A die-cast lever swings 50 degrees on the front of a drive carrier, and needs something to turn on. It sits between two plastic ledges, whose facing sides are 20.6 mm apart; over the ledges' outsides the panel is 27.5 mm high.

The hole through ledges and lever is 3 mm, and the upper ledge is countersunk at 90 degrees, 4.9 mm across at the top. Nothing may stand out above or below, since the carrier slides through a close opening. Docking a drive loads the lever with 66 N across this axis, 20,000 times in its life. The lever must turn freely but not droop, and the part must never work loose or turn in the plastic. It is put in from above and pushes out a slave pin that holds lever and spring. One per carrier, so 20,000 a year, used indoors.

Stainless 304 wire, cold headed in one blow, gives pin and head without machining, and passivating is finish enough.

The shank is 2.95 mm. In the 3 mm hole that leaves 0.05 mm, so the lever turns freely and hardly tilts. If all 66 N acted midway between the ledges, the moment would be 66 × 20.6 / 4 = 340 N mm, and the stress 340 / 2.52 = 135 MPa, which this wire bears.

Grip comes from a knurl under the head, 3.1 mm across and 2.25 mm long; it ends 3 mm below the head's top. It bites only in the upper ledge, which is about 3.4 mm thick, and leaves the lever alone.

The 90 degree head, 4.6 mm across, seats in the countersink and fixes the depth. At 27 mm overall the pin stays inside the 27.5 mm panel: the head lies 0.15 mm below the top, and the tip ends 0.35 mm short of the underside. A 0.3 mm chamfer at the tip helps it follow the slave pin.

The model, in CadQuery:

```python
"""Pivot pin. It hangs on its countersunk head, and is knurled under it."""

from math import radians, tan
import cadquery as cq

PIN_L = 27
PIN_SHANK, PIN_KNURL, KNURL_L, PIN_HEAD = 2.95, 3.1, 3, 4.6  # the knurl bites in the panel, the handle runs free


def head_cone(head, hole, cone):
    height = (head - hole) / 2 / tan(radians(cone / 2))
    return (
        cq.Workplane("XZ", origin=(0, 0, PIN_L))
        .polyline([(0, 0), (head / 2, 0), (hole / 2, -height), (0, -height)])
        .close()
        .revolve(360, (0, 0), (0, 1))
    )


pin = (
    cq.Workplane("XY")
    .circle(PIN_SHANK / 2)
    .extrude(PIN_L)
    .faces("<Z")
    .edges()
    .chamfer(0.3)
)
knurl = cq.Workplane("XY", origin=(0, 0, PIN_L)).circle(PIN_KNURL / 2).extrude(-KNURL_L)
pin = pin.union(knurl).union(head_cone(PIN_HEAD, PIN_KNURL, 90))

result = pin
```
